The head of a walking doll sits with a ball neck in a cup of the torso. This piece ties it down from inside. Heights are from the axis of the bar it pulls on.

- Below: a fixed bar, 3 mm in diameter, lying fore and aft. Only 2.6 mm of its length is free, between two posts.
- The ball's centre is at 27 mm. The head turns all round and tilts 8 degrees; a push beyond that pries on this piece.
- Above: a wooden button with a 2.5 mm bore, its top at 19.5 mm. On it stand a 0.3 mm washer, a coil spring (15.5 mm free, 13.5 mm fitted, 14 N), another 0.3 mm washer and an M2 lock nut 2.2 mm high.
- The nut must start by hand on the uncompressed spring.
- Pull: 14 N always, 30 N when the doll is snatched up by its head.
- 1,500 a year.

One 2 mm wire does the whole job: an eye round the bar, a straight shank, and an M2 thread on top.

The eye lies in one plane, so it needs only 2 mm of the 2.6 mm between the posts. A first bend of 60 degrees sets it centrally under the shank, and the pull stays in line with the button's bore. A centreline radius of 2.5 mm would close it round the 3 mm bar with no play for the bar to be pushed through, so the radius is 2.55 mm, for an eye 3.1 mm inside. At 30 N the side of the eye sees 30 x 2.55/0.785 = 97 MPa in bending.

That alone would allow soft wire. A push on a head at the end of its tilt pries on the wire with a long lever, though, so I take hard-drawn 301 and roll the thread.

The free spring and its washers reach 35.6 mm. The wire ends at 38 mm, which gives the nut its full height to start on. The thread runs 9 mm down, well below the nut's fitted place at 33.6 mm. Rolling raises the crests above the blank, so these 9 mm, drawn plain at 2 mm, are first ground down to 1.7 mm, about the thread's pitch diameter. Rolled on the full wire, the thread would come out at about 2.3 mm and the nut would not start.

CAD program (CadQuery, mm):

```python
"""Neck hook. Its origin is on the bar's axis; CROSSBAR_Z and NECK_HOOK_TOP are heights above the doll's floor."""

import math
import cadquery as cq


def eye_wire(d, radius, length):
    """A wire that comes down z from a height of length and ends in a centred eye round the origin."""

    def on_eye(degrees):
        a = math.radians(degrees)
        return (radius * math.cos(a), radius * math.sin(a))

    bend_z = 2 * radius * math.sin(math.radians(60))
    bend_middle = (
        radius * (1 - math.cos(math.radians(30))),
        bend_z - radius * math.sin(math.radians(30)),
    )
    path = (
        cq.Workplane("XZ")
        .moveTo(0, length)
        .lineTo(0, bend_z)
        .threePointArc(bend_middle, on_eye(60))
        .threePointArc(on_eye(60 - 280 / 2), on_eye(60 - 280))
    )
    start = cq.Plane(origin=(0, 0, length), xDir=(1, 0, 0), normal=(0, 0, -1))
    return cq.Workplane(start).circle(d / 2).sweep(path)


CROSSBAR_Z = 307
CROSSBAR_D = 3
CROSSBAR_PLAY = 0.1  # in the eye, for the bar to be pushed through
NECK_WIRE = 2
NECK_HOOK_TOP = 345

result = eye_wire(NECK_WIRE, (CROSSBAR_D + CROSSBAR_PLAY + NECK_WIRE) / 2, NECK_HOOK_TOP - CROSSBAR_Z)
```
